Two belt idlers at the end of a robot's hollow beam turn on one upright pin, of which we need 300 a year. Up from the beam's underside, the lower wall reaches from 0 to 6 mm with a 10.03 mm hole, the upper wall from 94 to 100 mm with a 15.03 mm hole, and a cap screwed on later closes the top at 101 mm; the idlers run on four ball bearings of 15 mm bore and pull sideways with up to 1,300 N at 76 mm and 650 N at 48 mm. The pin stands still, must go in from above once the idlers are in place, and must come out again for a change of bearings.

The two holes suggest a stepped pin. It slides down through the upper wall and the bearings, and its shoulder lands on the lower wall at 6 mm. It is 100.8 mm long, so it stands 0.8 mm proud and the cap, about 0.2 mm above, keeps it from climbing. No thread or clip is needed, and with the cap off it can be pushed out from below.

The long part is 14.99 mm across, a sliding fit in the bearings, and the foot 9.99. Both ends and the shoulder's edge have 0.4 mm chamfers to find their way in.

The walls carry it over a span of about 94 mm. The lower one takes 629 N, which gives 28 N m at the lower idler: 28,300 / 331 = 86 MPa in a 15 mm round. Free-cutting steel bears that easily. The bearings' inner rings do not turn on the pin, so it needs no hardening.

It is turned from bar on a centre and blackened against rust.

The part in build123d (millimetres):

```python
"""Tip pin. It slides in from above and stands on its shoulder; the tip cap keeps it down."""

from types import SimpleNamespace as Sizes
from build123d import *

SLIP = 0.03
LEAD_IN = 0.4
BEARING = Sizes(bore=15, d=28, w=7, split=19.2, seat=27.99, axle=14.99, collar=18, collar_bore=15.25)  # 6902, seat N7, axle g6
CAP = Sizes(wall=2.5, play=0.8, seat=0.2, screw=10, skirt=20, end=5, point=10, r=4)
CROSS = Sizes(x=(-830, 76), y=(74.5, 134.5), h=100, wall=6, r=8, seat=1.5, seat_over=6, window=(-767, 37, 89), outlet=(-430, 24, 84, 28), outlet_r=8)
TIP_JOURNAL = Sizes(hole=10 + SLIP, pin=9.99)


def outline(plane, corners):
    """A sketch through corners (u, v) or (u, v, radius)."""
    with BuildSketch(plane) as sketch:
        Polygon(*[c[:2] for c in corners], align=None)
        for u, v, *radius in corners:
            if radius and radius[0]:
                fillet(sketch.vertices().sort_by_distance((u, v, 0))[0], radius[0])
    return sketch.sketch


def turned(corners):
    """A half section (radius, z), revolved about z."""
    revolve(outline(Plane.XZ, corners), Axis.Z)


r, foot, edge, top = BEARING.axle / 2, TIP_JOURNAL.pin / 2, LEAD_IN, CROSS.h + CAP.play
with BuildPart() as pin:
    turned([(0, 0), (foot - edge, 0), (foot, edge), (foot, CROSS.wall), (r - edge, CROSS.wall), (r, CROSS.wall + edge), (r, top - edge), (r - edge, top), (0, top)])

result = pin.part
```
